Fitters reach the shoulder screws and a cable tie through a round opening in the underside of a robot's arm. A lid closes it.

- Opening: Ø94 mm, in a recess Ø112.5 mm and 3 mm deep.
- Threads: four M3, 5 mm deep, on Ø102 mm at 45° to the arm's length.
- Another moving part passes 26 mm below the arm.
- Dust protection: a 1 mm wire must not get in.
- The lid carries no load but its own weight and the push of a hand. It comes off at every check of the cables, and hangs on a moving arm, so it should be light.
- Quantity: 600 a year.

A flat disc does this job. I cut it by laser from 3 mm aluminium 5052-H32 and paint it; it weighs about 80 g.

At Ø112 mm it drops into the recess with 0.25 mm all round and overlaps the opening's edge by 9 mm, which leaves no straight path for a wire. Its thickness fills the recess, so the arm's underside stays flush.

The four screws are countersunk for the same reason. The thickness suits them too: an M3 countersink takes 1.7 mm of the sheet and leaves 1.3 mm of plain hole under the head. In 2 mm sheet only 0.3 mm would be left, and a screw tightened many times could pull through.

CAD program (CadQuery, mm):

```python
"""Arm 1 lid."""

import math
import cadquery as cq

THREAD = {3: (0.5, 2.5, 3.4), 4: (0.7, 3.3, 4.5), 5: (0.8, 4.2, 5.5), 6: (1, 5, 6.6), 8: (1.25, 6.8, 9), 10: (1.5, 8.5, 11)}  # pitch, tap drill, clearance hole


def circle_of(pcd, count, start=0):
    """Places on a bolt circle."""
    turns = [math.radians(start + 360 * k / count) for k in range(count)]
    return [(pcd / 2 * math.cos(t), pcd / 2 * math.sin(t)) for t in turns]


LID_D = 112
LID_T = 3
LID_SCREWS = circle_of(102, 4, 45)


def clear(m):
    return THREAD[m][2]


def sunk_d(m):
    return 2.24 * m  # head of ISO 10642


lid = (
    cq.Workplane("XY")
    .circle(LID_D / 2)
    .extrude(LID_T)
    .faces("<Z")
    .workplane(origin=(0, 0, 0))
    .pushPoints(LID_SCREWS)
    .cskHole(clear(3), sunk_d(3), 90)
)

result = lid
```
